A worn back unit has an aluminium plate behind the wearer's neck. This part faces that plate toward the wearer and backs a foam pad.

Datum: the plate's front face, on the centre line at the height of the cross bar; x across, z up.
- The plate's wings reach x = ±86 from z = −8 to 24; their upper edge runs on through z = 33 at x = 79 to 37 at x = 55. Nearer the middle the plate continues upward, to z = 85 and up to 120 wide. Below z = −22 it bends 18° toward the wearer's side.
- Four M5 button-head screws, heads 9.5 across, come through from the wearer's side at x = ±32 and ±56, z = 0. They clamp this part and the plate to the cross bar.
- An M6 bolt comes through the cross bar from behind at x = 0, z = 4. Its tip stands 1 mm into a 6.6 mm hole in the plate, and ends 3 mm short of this part.
- The bonded pad is 48 wide at z = −12 and 96 wide at z = 39, with its top at about z = 47. It needs backing all over.
- The wings' upper edges must not touch the wearer.
- Sweat and daily handling.
- 5 a year.

This is a flat facing that sweat must not harm and that must not feel like cold metal at the neck. Phenolic laminate, 3 mm thick, does both, and it is stiff enough to lie flat under four screw heads. The laser cuts outline and holes in one go, so the curved outline costs no tooling. It leaves the edge charred and square, and the wearer meets that edge: sand it clean, and round it by 0.5 mm on the wearer's side, before the part is fitted.

The outline follows the plate's wings to x = ±86 but stands 4.5 mm above their outer corners, so the wearer meets laminate and not the metal edge. Nearer the middle it goes on up over the plate, 4 mm beyond the rim, to z = 89. A top at 52 mm would back the whole pad, but would leave 33 mm of cold metal facing the neck. The lower edge stops at z = −14, 8 mm short of the bend, so the sheet stays on flat metal.

The screw holes are 5.5 mm, normal clearance for M5. There is no hole in line with the plate's at z = 4: the M6 bolt ends 3 mm short of this part, and the pad needs backing all over. Outer corners are rounded by 4 to 6 mm, but the two beside the neck by 26. The inner corners above the wings are rounded by 6 mm, so that sandpaper can follow them.

CAD program (CadQuery, mm):

```python
"""Yoke. Drawn flat: y is the brief's z. The wearer's face lies on z = 0, and the plate's front face on z = 3."""

import cadquery as cq

CLEAR = {2.5: 2.9, 3: 3.4, 4: 4.5, 5: 5.5, 6: 6.6}
PLATE_W = 107
WING = [(86, -8, 6), (86, 24, 4), (79, 33, 4)]
YOKE_T, YOKE_RISE, YOKE_EDGE = 3, 4.5, 0.5
NAPE = [(60, 41, 6), (71.1, 75.9, 26), (0, 92.1, 124)]  # 4 beyond the rim of the plate's middle part
CROSS_SCREWS = (-56, -32, 32, 56)


def symmetric(*half):
    """The corners of an outline, from those right of x = 0."""
    return [*half, *((-c[0], *c[1:]) for c in reversed(half) if c[0])]


corners = symmetric((PLATE_W / 2, -14, 6), *[(x, z + YOKE_RISE * (z > 0), r) for x, z, r in WING], *NAPE)

yoke = cq.Workplane("XY").polyline([(x, y) for x, y, _ in corners]).close().extrude(YOKE_T)
for x, y, radius in corners:
    yoke = yoke.edges(cq.selectors.NearestToPointSelector((x, y, YOKE_T / 2))).fillet(radius)

yoke = yoke.faces("<Z").edges().fillet(YOKE_EDGE)  # the wearer meets this edge: sanded clean and rounded after the laser

# Holes for the cross bar's four screws.
yoke = (
    yoke.faces(">Z")
    .workplane(origin=(0, 0, 0))
    .pushPoints([(x, 0) for x in CROSS_SCREWS])
    .hole(CLEAR[5])
)

result = yoke
```
